The hand control of a hoist has a separate cap on top, and the flat joint under it must keep out dust and jets of water (IP55). The joint's outline is a rounded shape 68 mm from front to rear, about 42 mm wide at the front and 49 at the rear; the case and its back, which meet on each side 15 mm from the joint's rear, have a wall there 2.5 mm thick at front and rear and 2.4 to 4.1 at the sides, and the cap stops 1.0 mm above it. Two tongues of the cap pass down inside, reaching 19 mm from the middle. One small screw draws the cap down, the control is used indoors and out, and 2,000 gaskets are needed a year.

One small screw can't squeeze solid rubber evenly round a joint 68 mm long, so the gasket is soft closed-cell foam. It is 1.5 mm thick, and the cap's stop at 1.0 mm squeezes it by a third. That takes up the waviness of three mouldings and a small step where case and back meet, and closed cells don't soak up water.

Its outer edge follows the outline of the control, so it ends flush. The opening leaves a band about 3 mm wide at front and rear and up to 3.9 at the sides. That covers the thin front and rear walls and lies well on the sides, and it clears the two tongues. The opening's corners are rounded by 3 mm, so that the band doesn't tear there.

A steel-rule die cuts it from sheet in one stroke and is cheap enough for 2,000 a year. The gasket is glued to the cap, so it can't be lost when the cap comes off.

CAD program (CadQuery, mm):

```python
"""Cap gasket. Closed-cell EPDM, which the cap squeezes by a third."""

import math
import cadquery as cq

SIDES = (-1, 1)
RIGHT = (1, 0, 0)
DRAFT = 1
# The pendant's upper end, as far as the cap's seam needs it
PENDANT_PLAN = [(25, -2, 0), (25, 102, 80), (24, 134, 50), (14, 190, 0)]  # half width, y and radius, where case and back meet
PENDANT_FRONT = [(11, 11, 0), (100, 11, 40), (131, 24.5, 10), (152, 22.5, 20), (200, 9, 0)]  # y, z and radius
PENDANT_REAR = [(-8, -37, 0), (108, -41, 30), (119.5, -36.75, 0)]
PENDANT_DRAFT = 3.5
PENDANT_EDGE = 5.5
PANEL_W = 32
PENDANT_SPLIT, PENDANT_LAP = -26, 55  # where case and back meet, and how far the form of each reaches past it
CAP_SEAM = cq.Plane(origin=(0, 133.5, 24), xDir=RIGHT, normal=(0, 64, -23.5))
CAP_FOAM_T = 1.5


def outline(corners):
    """A polygon of (u, v, corner radius)."""
    wire = cq.Wire.makePolygon([cq.Vector(u, v, 0) for u, v, _ in corners], close=True)
    for u, v, radius in corners:
        if radius:
            corner = min(wire.Vertices(), key=lambda p: math.hypot(p.X - u, p.Y - v))
            wire = wire.fillet2D(radius, [corner])
    return cq.Sketch().face(wire)


def pendant_face(profile, way, angle):
    """The plan, drawn out with draft to the front (way 1) or the rear profile, and rounded there."""
    plan = outline(PENDANT_PLAN + [(-x, y, r) for x, y, r in reversed(PENDANT_PLAN)])
    side = outline([*profile, *[(c[0], -2 * way * PENDANT_LAP, 0) for c in (profile[-1], profile[0])]])
    return (
        cq.Workplane("XY", origin=(0, 0, PENDANT_SPLIT))
        .placeSketch(plan)
        .extrude(way * PENDANT_LAP, taper=angle)
        .intersect(cq.Workplane("YZ").placeSketch(side).extrude(PANEL_W, both=True))
        # the edges along the profile are those that stay clear of the split
        .edges("not |X")
        .filter(lambda e: min(abs(v.Z - PENDANT_SPLIT) for v in e.Vertices()) > 1)
        .fillet(PENDANT_EDGE)
    )


# Case and back as one; it is widest where they meet
pendant_body = pendant_face(PENDANT_FRONT, 1, PENDANT_DRAFT).union(
    pendant_face(PENDANT_REAR, -1, 1.5 * DRAFT)
)

# The body's section at the cap's seam, laid flat
edge = (
    cq.Face.makePlane(200, 200)
    .intersect(pendant_body.val().moved(CAP_SEAM.location.inverse))
    .clean()
    .Faces()[0]
)
extent = edge.BoundingBox()
opening = outline([
    (s * half, y, 3)
    for s in SIDES
    for half, y in ((extent.xmax - 6.5, extent.ymin + 3.2), (extent.xmax - 3.3, extent.ymax - 3.2))[::s]
])

result = (
    cq.Workplane("XY")
    .add(edge.outerWire())
    .toPending()
    .extrude(CAP_FOAM_T)
    .cut(cq.Workplane("XY").placeSketch(opening).extrude(CAP_FOAM_T))
)
```
